Three small joints of a robot each have a shaft driven by a toothed belt from a 38 g gearmotor alongside, and this part carries the motor on the end face of the shaft's bearing block and lets the belt be tightened. From the shaft's axis, the block's mounting back is 14 mm behind, its two M2 threads are 10.5 mm behind and 4.2 mm to each side, and the motor's axis is 3.1 mm behind and 17.7 mm to one side; a round boss of 12.5 mm stands out of the face, and the pulleys begin 4 mm above it. The motor is 16 mm across with a 6 mm pilot and two M1.6 threads on a 10 mm circle, the belt pulls with up to 60 N, and six are needed a year.

Everything that holds the motor must fit in the 4 mm under the pulleys. A 2 mm plate leaves 2 mm for screw heads, and the M1.6 heads need 1.6. I laser-cut it from aluminium and drill only the motor's small holes.

For tightening, the whole plate slides on the block. The two screw holes, and the 13 mm opening round the boss, are drawn out 0.5 mm each way along the line between the shafts. The motor is pushed out against the belt, then the M2 screws are tightened.

The outline is a 17 mm wide slot shape from shaft to motor, which leaves 2 mm of metal on each side of the opening. A 15 mm wide foot reaches back to the screws and stops 0.5 mm short of the mounting back. A gap of 0.2 mm would be too little: sliding fully out takes 0.09 mm of it, and the M2 screws' play in their 2.4 mm slots another 0.2 mm, so the foot could stand 0.09 mm proud, or 0.2 mm at a corner if the plate turns, and keep the block off what it is screwed to. That corner moves back 0.4 mm at most, so 0.5 mm leaves it 0.1 mm clear. A 6.1 mm hole centres the motor.

CAD program (CadQuery, mm):

```python
"""Module plate."""

import math
import cadquery as cq

CLEARANCE = {1.6: 1.8, 2: 2.4, 2.5: 2.9, 3: 3.4, 4: 4.5, 5: 5.5, 6: 6.4}
TAKE_UP = 0.5  # each way, in the slots of a belt motor's plate, which is pushed out against the belt before its screws are tightened
BOTH = (1, -1)
SMALL_FLANGE = (12.5, 1)

SMALL_MOTOR = dict(gear_d=16, pilot_d=6, circle=10, count=2, thread=1.6)
SMALL_BELT = dict(centres=18)  # GT2, 68 long
MODULE_BACK = -14
MODULE_W = 14
MODULE_PLATE_T = 2
FOOT_GAP = 0.5  # from the foot to the mounting back; sliding out and turning in the screws' play take up to 0.4 of it
MODULE_MOTOR_ANGLE = -100


def polar(radius, degrees):
    return radius * math.cos(math.radians(degrees)), radius * math.sin(math.radians(degrees))


def slots(places, d, heading, depth, travel=TAKE_UP):
    """Holes that are drawn out by that much each way."""
    return cq.Workplane("XY").pushPoints(places).slot2D(2 * travel + d, d, heading).extrude(depth)


MODULE_MOTOR_XY = polar(SMALL_BELT["centres"], MODULE_MOTOR_ANGLE)
MODULE_PLATE_SCREW_D = 2
MODULE_PLATE_SCREWS = [(MODULE_BACK + 3.5, side * 4.2) for side in BOTH]

foot = (
    cq.Workplane("XY")
    .center((MODULE_BACK + FOOT_GAP) / 2, 0)
    .rect(-MODULE_BACK - FOOT_GAP, MODULE_W + 1)
    .extrude(MODULE_PLATE_T)
    .edges("|Z")
    .fillet(1)
)

motor_holes = (
    cq.Workplane("XY")
    .center(*MODULE_MOTOR_XY)
    .circle(SMALL_MOTOR["pilot_d"] / 2 + 0.05)
    .extrude(MODULE_PLATE_T)
    .polarArray(SMALL_MOTOR["circle"] / 2, 0, 360, SMALL_MOTOR["count"])
    .circle(CLEARANCE[SMALL_MOTOR["thread"]] / 2)
    .extrude(MODULE_PLATE_T)
)

plate = (
    cq.Workplane("XY")
    .pushPoints([polar(SMALL_BELT["centres"] / 2, MODULE_MOTOR_ANGLE)])
    .slot2D(SMALL_BELT["centres"] + SMALL_MOTOR["gear_d"] + 1, SMALL_MOTOR["gear_d"] + 1, MODULE_MOTOR_ANGLE)
    .extrude(MODULE_PLATE_T)
    .union(foot)
    .cut(slots([(0, 0)], SMALL_FLANGE[0] + 0.5, MODULE_MOTOR_ANGLE, MODULE_PLATE_T))
    .cut(slots(MODULE_PLATE_SCREWS, CLEARANCE[MODULE_PLATE_SCREW_D], MODULE_MOTOR_ANGLE, MODULE_PLATE_T))
    .cut(motor_holes)
)

result = plate
```
